Air at 5 bar reaches a small spindle through a pipe that is screwed into its aluminium cap and comes out whenever the spindle is refitted. Measured outward from the shoulder in the cap's hole, an M5.5 x 0.5 thread goes 9 mm down, a 7.6 mm sealing bore runs up to 2 mm, followed by a 30 degree lead-in to 8.4 mm, and the cap's skin lies at 6 mm. The other end takes a bought push-in fitting with a G1/8 female thread, 29.5 mm long, sealed by a 1 mm washer at the bottom of its thread. A second pipe diverges beside this one, so the fitting must start at least 16 mm out. A caught hose can pull 50 N sideways, 53 mm beyond the fitting's far end, and coolant is everywhere. One per spindle, 1,000 a year.

The tug decides the material. The fitting starts 25 mm past the shoulder, so the pull acts 25 + 29.5 + 53 = 107.5 mm out and bends the root with 5,375 N mm. The thread relief is the weakest place, 4.7 mm outside and 3.2 mm inside: 5,375 / 8.0 mm³ = 672 MPa. Annealed stainless would yield. Stainless 420 at 40 HRC holds about 1,000 MPa.

The 3.2 mm bore runs straight through, which leaves 0.75 mm of wall at that relief.

A 7.5 mm shoulder stops the pipe and steadies it in the sealing bore. Just outside it, a groove 6 mm across and 1.3 mm wide takes a 6 x 1 mm O-ring, squeezed by 20%.

The 6.4 mm stem carries a hexagon, 6 mm across flats and 5 mm long, so the fitting can be tightened before the pipe goes into the cap, sparing the thin root. The G1/8 thread is 7.5 mm long and its tip presses the washer. All of it is turned from bar; only the flats are milled.

CAD program (build123d, mm):

```python
"""Inlet pipe. Its z runs outward from the root's tip; the shoulder in the cap's hole lies at z = 8."""

from collections import namedtuple
from math import radians, tan
from build123d import *

EDGE = 0.2
LEAD_IN = 0.4
RELIEF_W = 1.2
PIPE_D = 6.4
PIPE_AF, PIPE_HEX_Z, PIPE_COLLAR_Z, FITTING_Z = 6, 26, 31, 33
ROOT_L = 8
ROOT_D = 7.5
SEAL_Z = 8.7
SEAL_W = 1.3
SEAL_GROOVE_D = 6
G18_D = 9.73
G18_L = 7.5
AirLine = namedtuple("AirLine", "side thread bore port kidney tube af hex_l barrel_d length release_l")  # thread and passages
INLET = AirLine(side=-1, thread=5.5, bore=3.2, port=3.2, kidney=2.8, tube=6, af=13, hex_l=12, barrel_d=11.5, length=23.5, release_l=6)
Step = namedtuple("Step", "d0 d1 z0 z1 edge", defaults=[EDGE])


def steps(origin, *rows, edge=EDGE):
    """A turned contour from rows of (diameter, end), or (diameter, diameter, end) for a cone."""
    ends = [0] + [row[-1] - origin for row in rows]
    return [Step(row[0], row[-2], z0, z1, edge) for row, z0, z1 in zip(rows, ends, ends[1:])]


def root(d):
    """The relief's diameter at a fine thread."""
    return d - 2 * LEAD_IN


def pipe_steps(line):
    """A pipe's outside and bore."""
    land, end = SEAL_Z + SEAL_W, FITTING_Z + G18_L
    return (steps(0, (root(line.thread), line.thread, LEAD_IN), (line.thread, ROOT_L - RELIEF_W), (root(line.thread), ROOT_L),
                  (ROOT_D, SEAL_Z), (SEAL_GROOVE_D, land), (ROOT_D, land + 0.5), (ROOT_D, PIPE_D, land + 1.8), (PIPE_D, PIPE_HEX_Z),
                  (6.9, PIPE_COLLAR_Z), (8.5, FITTING_Z), (G18_D, end - 0.7), (G18_D, G18_D - 1.4, end)),
            steps(0, (line.bore, end)))


def contour(rows, inside=False):
    """The corners (radius, z) of turned steps, with their free edges broken."""
    way, points = (-1 if inside else 1), []
    for before, step, after in zip([None, *rows], rows, [*rows[1:], None]):
        r0, r1 = step.d0 / 2, step.d1 / 2
        drops = (way * (r0 - before.d1 / 2) if before else 1, way * (r1 - after.d0 / 2) if after else 1)
        c0, c1 = (step.edge if r0 == r1 and drop > step.edge + 0.15 else 0 for drop in drops)
        points += [(r0 - way * c0, step.z0), (r0, step.z0 + c0), (r1, step.z1 - c1), (r1 - way * c1, step.z1)]
    return list(dict.fromkeys((round(r, 5), round(z, 5)) for r, z in points))


def half_section(outside, bore=()):
    """The sketch that a turned piece is revolved from."""
    length = outside[-1].z1
    inner = contour(bore, inside=True) if bore else [(0, 0), (0, length)]
    if inner[-1][1] < length - EDGE:
        inner = [*inner[:-2], (bore[-1].d1 / 2, bore[-1].z1), (0, bore[-1].z1 + drill_point(bore[-1].d1)), (0, length)]
    with BuildSketch(Plane.XZ) as sketch:
        with BuildLine():
            Polyline(*contour(outside), *inner[::-1], close=True)
        make_face()
    return sketch.sketch


def drill_point(d):
    """The height of a 140 degree drill point."""
    return d / 2 * tan(radians(20))


def outside_flats(across, count, z):
    """What is cut away, from height z, to leave evenly spaced flats."""
    with BuildSketch(Plane.XY.offset(z)) as sketch:
        with PolarLocations(across, count):
            Rectangle(across, 2 * across)
    return sketch.sketch


line = INLET

with BuildPart() as pipe:
    revolve(half_section(*pipe_steps(line)), Axis.Z)
    extrude(outside_flats(PIPE_AF, 6, PIPE_HEX_Z), PIPE_COLLAR_Z - PIPE_HEX_Z, mode=Mode.SUBTRACT)

result = pipe.part
```
